Both silencers of a blower end in a flat aluminium wall with a 50 mm opening. Customers connect pipework with G2 threads, so each silencer needs a threaded port there. All positions are from the centre of the opening.

- The port has a G2 female thread to ISO 228. It takes the male thread of an inlet filter or of a pipe with 20 mm of thread.
- Two M6 screws, 82 mm apart, hold the port and the silencer together and pull 8 kN each. Their heads are 10 mm in diameter and sit on 1 mm copper rings.
- A hard 0.5 mm gasket lies between port and wall, and reaches out under the screws.
- Pressure is up to 50 kPa on one silencer, vacuum up to 50 kPa on the other.
- The metal may reach 110 °C.
- Output is 6,000 a year.

This is a threaded socket on a two-hole flange. At 6,000 a year it is die cast in A380; the joint face, bore, thread and screw holes are machined.

The socket is 32 mm long with 24 mm of thread, so a 20 mm male thread goes in fully. At the mouth, 4.7 mm of metal remains outside the thread.

The socket can't be much thicker. The screw heads begin 41 − 5 = 36 mm from the axis and the socket's wall is at 35 mm, which leaves 1 mm for them to turn.

At the bottom, a 3 mm lip closes the bore down to 50 mm. It matches the silencer's opening and widens the face that presses on the gasket.

The flange is 6 mm thick and narrows to a rounded ear at each screw. The gasket lies under the ears too, so the 8 kN goes straight down into the wall and hardly bends them.

The part in build123d (millimetres):

```python
"""Port flange."""

from collections import namedtuple
from math import acos, cos, radians, sin, sqrt, tan
from build123d import *

WALL = 4
DRAFT = 1.5
STOCK = 0.6
PITCH = {5: 0.8, 6: 1, 8: 1.25, 10: 1.5, 20: 1.5}
CLEAR = {5: 5.5, 6: 6.6, 8: 9}
G2 = 59.62
G2_CORE = 56.66
GASKET_SET = 1.2
AXIS_H, STAGE2_Y, BACK = 200, 56, 51
STAGE1_Y = STAGE2_Y + 2 * BACK
IMPELLER_HALF = 25
GAP = 0.4
CHANNEL_R = 150
LAND = IMPELLER_HALF + GAP
SPIGOT_L = 3
JOINT, FLANGE_BACK = LAND + SPIGOT_L, 21
BOLTS, BOLT_R, LUG_TOP, REAR_BOSS = 7, 189, 36, 17
STEP = 360 / BOLTS
STRIPPER1, STRIPPER2 = 270, 270 - STEP
PORT_R = 25
PAD_ANGLE, PAD_R, PAD_TOP, PAD_THREAD = STRIPPER2 - 180, 120, 56, 16
CAP_SEAT = 45
CAP_T = 6
CAP_SCREW_R = 41
RING_R = 213
RING_FACE = 25
COWL_W = 99
COWL_LEAVES = (156, 229)
COWL_SCREW_S = 26
COWL_SCREW_Z = 13
COWL_SEAT_T = 8
COWL_Z = 2 * BACK + RING_FACE - COWL_W
CASING_L = 182
CASING_END = 5
TIE_R = 41
TIE_ANGLE = 18
PILOT_H = 4
OUTLET_X, OUTLET_DROP, OUTLET_Z, OUTLET_T, ADAPTER_T = -210, 36, -8, 7, 14
FLANGE_T, FLANGE_L, FLANGE_R, FLANGE_EAR, FLANGE_LIP, FLANGE_THREAD = 6, 32, 35, 11, 3, 24
INLET_Z = -64
NECK_BEND = 46
NECK_L = 138
NECK_FLANGE = 9
ADAPTER_TOP, NECK_TOP = ADAPTER_T + PILOT_H, NECK_L + PILOT_H
FRAME_Y = 206
FRAME_L = 215
FIN_R = 123
DECK = 108
MOTOR_TIE_R = 109
SHIELD_Y, MOTOR_SEAT = FRAME_Y + FRAME_L, STAGE1_Y - FRAME_Y
SHIELD_EAR = 8
HOOD_R = 128
HOOD_T = 1
HOOD_SCREW_Y = 428
BOX_Y = 299
BOX_W = 114
BOX_H = 50
LID_SCREW = 49
GLAND_Y = 25
GLAND_Z = 32
GLAND_X = BOX_W / 2 - 1
BOARD_Y = 10
BOARD_Z = 10
STUD_PITCH = 22
EARTH = (-38, -36, 16)
BOX_FEET = [(x, y) for x in (-24, 24) for y in (-28, 44)]
BASE_H = 29
FOOT_X = 100
FOOT_YS = (192, 214)
SOLE_T = 6.5
PROP_Y = 325
SOLE = AXIS_H - BASE_H
FEET = [(i * FOOT_X, y) for i in (-1, 1) for y in FOOT_YS]


def polar(r, angle, z=0):
    return Vector(r * cos(radians(angle)), r * sin(radians(angle)), z)


def circle_of(r, start, count, z):
    return [polar(r, start + k * 360 / count, z) for k in range(count)]


INLET = polar(CHANNEL_R, STRIPPER1 + STEP / 2)
COWL_SEATS = [Rot(Z=a) * Pos(RING_R, way * COWL_SCREW_S) for a, way in zip(COWL_LEAVES, (1, -1))]
Holes = namedtuple("Holes", "name at out d depth kind")
UP = (0, 0, 1)
DOWN = (0, 0, -1)
HOLES = {
    "front cover": [Holes("rim screws", circle_of(BOLT_R, STRIPPER1, BOLTS, LUG_TOP), UP, CLEAR[6], LUG_TOP - JOINT, "drill"),
                    Holes("cap screws", circle_of(CAP_SCREW_R, PAD_ANGLE, 4, CAP_SEAT), UP, 6, 12, "blind"),
                    Holes("mounting pads", circle_of(PAD_R, PAD_ANGLE, 3, PAD_TOP), UP, 10, PAD_THREAD, "blind")],
    "middle housing": [Holes("rim screws", circle_of(BOLT_R, STRIPPER1, BOLTS, JOINT), UP, CLEAR[6], JOINT - FLANGE_BACK, "drill"),
                       Holes("adapter screws", [(OUTLET_X, p.X - OUTLET_DROP, OUTLET_Z - p.Y) for p in circle_of(TIE_R, -TIE_ANGLE, 2, 0)], (-1, 0, 0), CLEAR[6], OUTLET_T, "drill"),
                       *[Holes("cowl screw", [seat.position + (0, 0, RING_FACE - COWL_SCREW_Z)], polar(1, a), 5, COWL_SEAT_T, "tap") for seat, a in zip(COWL_SEATS, COWL_LEAVES)]],
    "middle cover": [Holes("rim screws", circle_of(BOLT_R, STRIPPER1, BOLTS, BACK), UP, CLEAR[6], BACK - JOINT, "drill"),
                     *[Holes("cowl screw", [seat.position + (0, 0, COWL_Z + COWL_SCREW_Z)], polar(1, a), 5, COWL_SEAT_T, "tap") for seat, a in zip(COWL_SEATS, COWL_LEAVES)]],
    "rear housing": [Holes("rim screws", circle_of(BOLT_R, STRIPPER1, BOLTS, JOINT), UP, 6, JOINT - REAR_BOSS, "tap"),
                     Holes("motor rods", circle_of(MOTOR_TIE_R, 45, 4, MOTOR_SEAT), DOWN, 8, 17, "blind"),
                     Holes("neck screws", [INLET + p for p in circle_of(TIE_R, TIE_ANGLE, 2, INLET_Z)], DOWN, 8, 12.5, "blind"),
                     Holes("foot screws", [(x, -SOLE, STAGE1_Y - y) for x, y in FEET], (0, -1, 0), CLEAR[8], SOLE_T, "drill")],
    "bearing cap": [Holes("cap screws", circle_of(CAP_SCREW_R, PAD_ANGLE, 4, CAP_T), UP, CLEAR[6], CAP_T, "drill")],
    "motor frame": [Holes("eye bolt", [(0, -DECK, 16)], (0, -1, 0), 8, 15, "tap"),
                    Holes("box screws", [(x, -DECK, BOX_Y - FRAME_Y + y) for x, y in BOX_FEET], (0, -1, 0), 5, 11.5, "blind"),
                    Holes("earth screw", [(-24, -DECK, 170)], (0, -1, 0), 5, 10, "blind"),
                    Holes("prop screw", [(0, FIN_R, PROP_Y - FRAME_Y)], (0, 1, 0), 8, 16, "blind")],
    "end shield": [Holes("motor rods", circle_of(MOTOR_TIE_R, 45, 4, SHIELD_EAR), UP, CLEAR[8], SHIELD_EAR, "drill"),
                   *[Holes("fan cover screw", [polar(HOOD_R - HOOD_T, a, HOOD_SCREW_Y - SHIELD_Y)], polar(1, a), 5, 11, "blind") for a in range(0, 360, 90)]],
    "terminal box": [Holes("lid screws", circle_of(LID_SCREW * sqrt(2), 45, 4, BOX_H), UP, 5, 13, "blind"),
                     Holes("box screws", [(x, y, WALL) for x, y in BOX_FEET], UP, CLEAR[5], WALL + GASKET_SET, "drill"),
                     Holes("board screws", [(0, BOARD_Y + y * STUD_PITCH / 2, BOARD_Z) for y in (-1, 1)], UP, 5, BOARD_Z, "tap"),
                     Holes("earth screw", [EARTH], UP, 5, 10, "blind")],
    "adapter": [Holes("adapter screws", circle_of(TIE_R, -TIE_ANGLE, 2, ADAPTER_TOP), UP, CLEAR[6], ADAPTER_TOP, "drill"),
                Holes("counterbores", circle_of(TIE_R, -TIE_ANGLE, 2, ADAPTER_TOP), UP, 11, 10, "flat"),
                Holes("tie screws", circle_of(TIE_R, TIE_ANGLE, 2, ADAPTER_TOP), UP, 6, ADAPTER_TOP, "tap")],
    "neck": [Holes("neck screws", circle_of(TIE_R, 0, 2, 0), DOWN, CLEAR[8], NECK_FLANGE, "drill"),
             Holes("tie screws", [(2 * NECK_BEND + x, 0, NECK_TOP) for x in (TIE_R, -TIE_R)], UP, 6, 16, "blind")],
    "outlet casing": [Holes("tie screws", circle_of(TIE_R, TIE_ANGLE, 2, CASING_L), UP, CLEAR[6], CASING_END, "drill")],
    "inlet casing": [Holes("tie screws", circle_of(TIE_R, -TIE_ANGLE, 2, CASING_L), UP, CLEAR[6], CASING_END, "drill")],
    "port flange": [Holes("tie screws", circle_of(TIE_R, 0, 2, 0), DOWN, CLEAR[6], FLANGE_T, "drill")],
    "shaft": [Holes("end screw", [(0, 0, 0)], DOWN, 10, 23, "blind")],
}
ENTRIES = [(GLAND_X, y, GLAND_Z) for y in (GLAND_Y, -GLAND_Y)]
HOLES["terminal box"] += [Holes("gland seats", [(x + 1, y, z) for x, y, z in ENTRIES], (1, 0, 0), 28, 1, "flat"), Holes("cable entries", ENTRIES, (1, 0, 0), 20, 9, "tap")]


def outline(points):
    """A face through (x, y) corners; a third number rounds that corner."""
    with BuildSketch() as s:
        Polygon(*[p[:2] for p in points], align=None)
        for p in points:
            if len(p) > 2:
                fillet(s.vertices().sort_by_distance((*p[:2], 0))[0], p[2])
    return s.sketch


def turned(points):
    with BuildPart() as p:
        with BuildSketch(Plane.XZ):
            add(outline(points))
        revolve(axis=Axis.Z)
    return p.part


def drafted(sketch, root, tip, angle=DRAFT):
    """The sketch, drawn from z = root to z = tip and narrowing on the way."""
    neutral = Plane((0, 0, root), z_dir=(0, 0, tip - root))
    prisms = [Solid.extrude(Pos(Z=root) * face, (0, 0, tip - root)) for face in sketch.faces()]
    return Part(Compound([prism.draft(prism.faces().sort_by(Axis.Z)[1:-1], neutral, angle) for prism in prisms]).wrapped)


def peg(r, root, tip, angle=DRAFT):
    """A round boss or core pin that has the radius r at its tip."""
    return turned([(0, root), (r + abs(tip - root) * tan(radians(angle)), root), (r, tip), (0, tip)])


def holes(sets):
    """The room that drills and taps leave."""
    tools = []
    for h in sets:
        points = [(0, 0.3), (h.d / 2, 0.3), (h.d / 2, -h.depth), (0, -h.depth - 0.3 * h.d * (h.kind == "point"))]
        if h.kind == "blind":
            core, floor = round(h.d - PITCH[h.d], 1) / 2, h.depth + 2 * PITCH[h.d]
            points[3:] = [(core, -h.depth), (core, -floor), (0, -floor - core * tan(radians(20)))]
        tools += [Plane(at, z_dir=h.out) * turned(points) for at in h.at]
    return tools


def port_face(r, ear=FLANGE_EAR):
    """The corners of a two-bolt flange."""
    lean = acos((r - ear) / TIE_R)
    return [(r / cos(lean), 0, ear), (0, r / sin(lean), r), (-r / cos(lean), 0, ear), (0, -r / sin(lean), r)]


def port_flange_casting():
    with BuildPart() as p:
        add(drafted(outline(port_face(FLANGE_R + 0.5)), -STOCK, FLANGE_T))
        add(peg(FLANGE_R - 0.5, 0, FLANGE_L, 1))
        add([peg(G2_CORE / 2 - 1, FLANGE_L, FLANGE_LIP + STOCK, 1), peg(PORT_R, FLANGE_LIP + 1, -STOCK)], mode=Mode.SUBTRACT)
    return p.part


with BuildPart() as p:
    add(port_flange_casting())
    split(bisect_by=Plane.XY)
    add([peg(G2_CORE / 2, FLANGE_L, FLANGE_LIP, 0), peg(G2 / 2, FLANGE_L, FLANGE_L - FLANGE_THREAD, 0), *holes(HOLES["port flange"])], mode=Mode.SUBTRACT)

result = p.part
```
